- 300 a year, for a welding table whose top is half grate, half firebrick. This part separates the halves and carries the front edge of the brick tray.
- Datum: centre of the table, at work surface height, which is also this part's top.
- Side members: inner faces 307.5 mm to left and right. Their ledges reach in to 262.5 mm, with faces 45 and 50 mm down and a root radius of 7 mm.
- Tray: 3 mm sheet, underside 45 mm down, front edge 2.5 mm behind centre, reached from below.
- Nearest grate bar: its face is 26.5 mm in front of centre. A slot of at least 20 mm must remain.
- Load: up to 1,000 N from any one brick, anywhere along the span.
- Grit and brick dust collect on the tray and must get out.

This is a beam 615 mm long that has to pass over two ledges. I cut it by laser from 5 mm S235 plate, because the notched outline then comes in one operation.

It is 50 mm deep. Its lower edge hangs 5 mm below the tray's underside, which gives the weld a corner to run in. At midspan 1,000 N causes 1,000 × 615 / 4 / 2,083 = 74 MPa. The 5 mm thickness leaves a 24 mm slot to the nearest bar.

Each end has a notch 48 mm long and 13 mm high. It stays 3 mm from the ledge's toe and 8 mm above the ledge, clear of the root radius. The notch also opens 5 mm above the tray floor, so grit can be raked out there. The remaining 37 mm of depth sees most with the load at the notch's inner end, where the near support takes 1,000 × 567 / 615 = 922 N: 922 × 48 / 1,141 = 39 MPa.

CAD program (build123d, mm):

```python
"""Divider. The wall between grate and bricks, which carries the tray's front edge; drawn lying flat.

The origin is the middle of the lower edge, 50 mm below the datum; +Y is up in the table."""

from build123d import *

TOP = 625
ANGLE = 50
ANGLE_T = 5  # thickness of the side members and their ledges
ROOT_ROOM = 8  # height of the notch above the ledge, to clear the root radius
OPENING = TOP - 2 * ANGLE_T
TOE_X = TOP / 2 - ANGLE
BAR_T = 5
TOE_GAP = 3  # divider to the side ledge
NOTCH_X = TOE_X - TOE_GAP
NOTCH_H = ANGLE_T + ROOT_ROOM
FROM_BASE = (Align.CENTER, Align.MIN)

with BuildPart() as divider:
    with BuildSketch():
        Rectangle(OPENING, ANGLE, align=FROM_BASE)
        # Notches clear the side ledges and their roots, and let grit out of the brick bed
        with GridLocations(2 * NOTCH_X + ANGLE, 0, 2, 1):
            Rectangle(ANGLE, NOTCH_H, align=FROM_BASE, mode=Mode.SUBTRACT)
    extrude(amount=BAR_T / 2, both=True)

result = divider.part
```
